On the tail of a motor shaft, a resolver's rotor has to sit at a fixed distance behind the rear bearing. One nut at the end of the shaft clamps both. Design what keeps them apart.

From the bearing's rear face as datum, the resolver rotor begins at 8 mm. It has a 17 bore and is 32 across. The shaft is 16.98 in diameter over that length. The bearing's inner ring has a 20 bore with a 0.6 chamfer and is 28.6 across. Its seal and outer ring stand still and must not be touched. A fixed lip with a 38 bore surrounds the space.

The part turns with the shaft at up to 5,000 rpm and carries only the nut's clamping force. It must not tilt the bearing ring. 6,000 a year.

A plain ring does this. It is turned from free-cutting steel bar, drilled, bored and parted off, and the back is then faced parallel, because a wedge-shaped ring would tilt the bearing when the nut is tightened.

The length is 8 mm, the distance asked for. The bore of 17.1 slides over the 16.98 shaft without a press, so the nut's force reaches the bearing and isn't lost in friction.

The outside is 25. It bears on the inner ring from the end of that ring's chamfer, at 21.2, out to 24.4, and stays 1.8 inside the ring's edge, clear of the seal. It also runs 6.5 clear of the fixed lip. Edges are broken by 0.3, so no burr can hold the faces apart.

The model, in FreeCAD:

```python
"""Resolver spacer."""

import FreeCAD as App
import Part
from FreeCAD import Vector

rear_bearing = dict(bore=20, outside=47, width=14, land=28.6, balls=8, ball_d=7.9)  # 6204-2RS, the floating bearing
rear_bearing_at = 200
rear_bearing_end = rear_bearing_at + rear_bearing["width"]
resolver_at = 222
spacer_d = 25
spacer_bore = 17.1


def half(points):
    """The half section (r, z) of a round piece."""
    corners = [Vector(r, 0, z) for r, z in points]
    return Part.Face(Part.makePolygon(corners + corners[:1]))


def ring(bore, outside, start, end, edge=0.0):
    """The half section of a ring, with its edges broken."""
    a, b = bore / 2, outside / 2
    if not edge:
        return half([(a, start), (b, start), (b, end), (a, end)])
    return half([(a + edge, start), (b - edge, start), (b, start + edge), (b, end - edge), (b - edge, end), (a + edge, end), (a, end - edge), (a, start + edge)])


spacer = ring(spacer_bore, spacer_d, 0, resolver_at - rear_bearing_end, 0.3).revolve(Vector(0, 0, 0), Vector(0, 0, 1), 360)

result = spacer
Part.show(result)
```
